One piece a year: the platform that carries the electronics of a round, see-through robot, between two storeys. Take the robot's centre as datum, x along the axle, front at −y. The underside lies 26.5 mm above the axle.

It is clamped between 10 mm columns at (±122, ±53), joined through it by M4 studs with 4.3 mm pilots, 3 mm long. The studs are 12 mm long and need 6 mm of thread in the column below. Tyres of 83 mm on 6 mm wide wheels pass up through it at x = ±104.5.

M3 screws hold circuit boards at (±47.5, −23), (±47.5, −93), (−88, 12), (−36, 12), (−88, 46), (−36, 46), (40, 40) and (76, 40), and a hanging switch panel at (47.6, 114.6) and (24.6, 121.6). The switch lever reaches 148 mm from the centre and needs shielding. Thirteen thin leads rise near the centre; eighteen more come up in a row at y = 77, from x = 38 to 90.

Visitors look through this platform at the drives, so it is clear cast acrylic, routed in one clamping, except for the chamfer on the rim's lower edge: that faces the table and is scraped by hand afterwards. The studs fix the thickness: 12 mm less 6 mm of thread leaves 6 mm of sheet. A 300 mm disc covers the switch lever by 2 mm.

The tyres are 64 mm long where they enter the underside. Slots of 68 × 14 mm leave 2 mm at each end and 4 mm beside the wheel, and cut away no more of the disc than that needs.

Thirteen leads pass through a 20 mm hole at the centre. The row of eighteen gets a slot of 62 × 12 mm centred on (64, 77), so each lead drops straight from its plug without crossing its neighbours. The column holes are 4.5 mm, which centres the 4.3 mm pilots; the other screw holes are 3.4 mm for M3. The rim has a 0.5 mm chamfer.

The model, in CadQuery:

```python
"""Middle deck. x and y are the robot's; z = 0 is the deck's underside."""

import cadquery as cq

DECK_D, DECK_T, DECK_CHAMFER = 300, 6, 0.5
COLUMNS = [(sx * 122, sy * 53) for sx in (1, -1) for sy in (-1, 1)]
M3_CLEAR = 3.4
M4_CLEAR = 4.5
SLOT_W = 14
UPPER_SLOT_L = 68
CENTRE_HOLE_D = 20  # for the ranger and motor leads
LEAD_SLOT, LEAD_SLOT_AT = (62, 12), (64, 77)  # for the leads of the packs and the rear panel
TRACK = 209
STAND_FEET = [(x, 9.5) for x in (-12, 12)]
PANEL_BEARING = -17
PANEL_R = 133
CONTROL_AT = (0, -58)
CONTROL_HOLES = [(sx * 47.5, sy * 35) for sx in (1, -1) for sy in (-1, 1)]
DRIVER_AT = (-55, 21)
DRIVER_HOLES = [(x, y) for x in (-33, 19) for y in (-9, 25)]
FUSE_AT = (64, 46)
FUSE_HOLES = [(-24, -6), (12, -6)]


def spots(at, holes):
    return [(at[0] + x, at[1] + y) for x, y in holes]


PANEL_SCREWS = [(-x, PANEL_R - z) for x, z in STAND_FEET]  # before the turn to PANEL_BEARING
CONTROL_SCREWS = spots(CONTROL_AT, CONTROL_HOLES)
LOW_SCREWS = spots(DRIVER_AT, DRIVER_HOLES) + spots(FUSE_AT, FUSE_HOLES)
WHEEL_SLOTS = [(s * TRACK / 2, 0) for s in (1, -1)]


deck = (
    cq.Workplane("XY")
    .circle(DECK_D / 2)
    .extrude(DECK_T)
    .edges("%CIRCLE")
    .chamfer(DECK_CHAMFER)
    .faces(">Z")
    .workplane(origin=(0, 0, 0))
    .hole(CENTRE_HOLE_D)
    .pushPoints(WHEEL_SLOTS)
    .slot2D(UPPER_SLOT_L, SLOT_W, 90)
    .cutThruAll()
    .pushPoints([LEAD_SLOT_AT])
    .slot2D(*LEAD_SLOT)
    .cutThruAll()
    .pushPoints(COLUMNS)
    .hole(M4_CLEAR)
    .pushPoints(CONTROL_SCREWS + LOW_SCREWS)
    .hole(M3_CLEAR)
    .faces(">Z")
    .workplane(origin=(0, 0, 0))
    .transformed(rotate=(0, 0, PANEL_BEARING))
    .pushPoints(PANEL_SCREWS)
    .hole(M3_CLEAR)
)

result = deck
```
